In a two-stage fork, a 2 mm stainless rope (7 × 19) turns back by 180 degrees at the end of the middle stage. Design the wheel it runs round.

The wheel sits in a slot 8 mm wide and turns on a fixed stainless pin, 6 mm across. From the pin's axis, the lower run of rope leaves 18 mm below and the upper run 18 to 19 mm above. A moving plate passes 23 mm above the axis, and the slot ends 25 mm inward of it.

At the drive's limit each run pulls 300 N, so the pin carries 600 N. The rope moves at 0.28 m/s, back and forth, a few hundred times a day. The room is misted and nobody will oil the wheel often. Two per machine, 40 a year.

A small ball bearing could rust in the mist, and so slow a wheel doesn't need one. It is its own bearing: phosphor bronze running on the steel pin. It doesn't rust, and at 600 ÷ (6 × 7.4) = 13.5 MPa and under 0.05 m/s at the pin, the load is modest.

The rope's runs set the size. With the groove's floor at 34 mm diameter, the rope's centre runs on 36 mm, 18 times its own thickness. The flanges are 41 mm across, which holds the rope 3.5 mm deep and leaves 2.5 mm under the passing plate.

Width is 7.4 mm, so 0.6 mm of play remains in the slot. Two 2 mm flanges leave a square groove 3.4 mm wide, which needs no form tool. Groove and bore are turned and reamed in one chucking, so they run true to each other. The bore has 0.03 mm of play on the pin.

The part in FreeCAD (millimetres):

```python
"""Sheave."""

import FreeCAD as App
import Part
from FreeCAD import Vector

SHEAVE_D = 36
SHEAVE_W = 7.4
SHEAVE_PIN = 6
ROPE_D = 2


def turned(*points):
    """Revolves the half section (radius, z) about z."""
    outline = [Vector(r, 0, z) for r, z in points]
    face = Part.Face(Part.makePolygon(outline + outline[:1]))
    return face.revolve(Vector(0, 0, 0), Vector(0, 0, 1), 360)


r, half = SHEAVE_D / 2, SHEAVE_W / 2
side = [(SHEAVE_PIN / 2 + 0.015, half), (r + 2.5, half), (r + 2.5, half - 2), (r - ROPE_D / 2, half - 2)]

result = turned(*side, *[(a, -z) for a, z in reversed(side)])
Part.show(result)
```
